- Top of an outrunner motor's rotor: joins shaft, magnet ring and propeller. Heights are from the arm's axis.
- Shaft: 10 mm, with a 14 mm head that bears down at 42 mm. From below, the upper bearing's inner ring, 13.8 mm outside, supports the part at 30.5 mm.
- Magnet ring: 66.4 mm bore, 69.4 mm outside, upper edge at 37.5 mm, glued on. It must run true to the stator inside it.
- Standing parts below: a post and laminations up to 32 mm high within 16 mm radius; coils up to 34 mm high from 20 to 29 mm radius.
- Propeller hub: sits on top at 42 mm, held by four M3 screws at (±5.5, ±11) that reach 7.4 mm in.
- Up to 6,000 rpm either way round, 3 N m, 82 N of lift.
- The windings need cooling air; rain must be able to drain.
- Quantity: 6,000 a year.

Running true decides the process. Spigot, boss and bore are turned in one chucking from 6061-T6 bar, so the magnet ring is concentric with the shaft without later correction.

The underside follows what stands below it. Within 16 mm radius it lies at 33 mm, 1 mm over the post, which leaves 9 mm of metal for the propeller's threads. Further out it rises to 35 mm, 1 mm over the coils. A narrow boss reaches down to the bearing's inner ring and touches nothing else.

Twelve slots, 10 mm wide, are milled radially under a 1.5 mm roof. They open toward the windings and out through the rim above the magnets. The vanes between them act as a centrifugal fan, and being straight they work in both directions. The closed roof keeps rain from falling straight in.

CAD program (FreeCAD, mm):

```python
"""Bell."""

import FreeCAD as App
import Part
from FreeCAD import Vector

BEARING_W = 6
SHAFT_D = 10
BEARING_Z = (9.5, 24.5)
BELL_D = 69.4
BELL_SPIGOT = 66.4
BELL_TOP = 42
BELL_RIM = 37.5
BELL_WEB = 35
BELL_PAD = 33
FAN_SLOTS, FAN_W, FAN_R, FAN_ROOF = 12, 10, 23.5, 1.5  # they draw 2 litres of air a second up through the windings, and throw it out under the bell's top
BELL_UNDERSIDE = [(6.8, BEARING_Z[1] + BEARING_W), (6.8, BELL_PAD), (16, BELL_PAD), (18, BELL_WEB), (BELL_SPIGOT / 2 - 0.4, BELL_WEB),
                  (BELL_SPIGOT / 2, BELL_WEB + 0.4), (BELL_SPIGOT / 2, BELL_RIM), (BELL_D / 2, BELL_RIM)]
HUB_SCREWS = [(sx * 5.5, sy * 11) for sx in (-1, 1) for sy in (-1, 1)]


def about_z(profile):
    """Revolves a section of (radius, z)."""
    points = [Vector(x, 0, z) for x, z in profile]
    face = Part.Face(Part.makePolygon(points + points[:1]))
    return face.revolve(Vector(0, 0, 0), Vector(0, 0, 1), 360)


r, seat = SHAFT_D / 2, BEARING_Z[1] + BEARING_W
bell = about_z([(r, seat), *BELL_UNDERSIDE, (BELL_D / 2, BELL_TOP - 0.8), (BELL_D / 2 - 0.8, BELL_TOP), (r + 0.5, BELL_TOP), (r, BELL_TOP - 0.5)])
holes = [Part.makeCylinder(1.5, BELL_TOP - seat + 2, Vector(x, y, seat - 1)) for x, y in HUB_SCREWS]

# The vanes that stand between these slots are a centrifugal fan, which works either way round
z = BELL_TOP - FAN_ROOF
inner_end = Part.Arc(Vector(FAN_R, FAN_W / 2, z), Vector(FAN_R - FAN_W / 2, 0, z), Vector(FAN_R, -FAN_W / 2, z)).toShape()
sides = Part.makePolygon([
    Vector(FAN_R, -FAN_W / 2, z),
    Vector(FAN_R + 2 * FAN_W, -FAN_W / 2, z),  # open at the rim
    Vector(FAN_R + 2 * FAN_W, FAN_W / 2, z),
    Vector(FAN_R, FAN_W / 2, z),
])
slot = Part.Face(Part.Wire([inner_end] + sides.Edges)).extrude(Vector(0, 0, BELL_WEB - BELL_TOP))
slots = [slot.rotated(Vector(0, 0, 0), Vector(0, 0, 1), i * 360 / FAN_SLOTS) for i in range(FAN_SLOTS)]

result = bell.cut(holes + slots).removeSplitter()
Part.show(result)
```
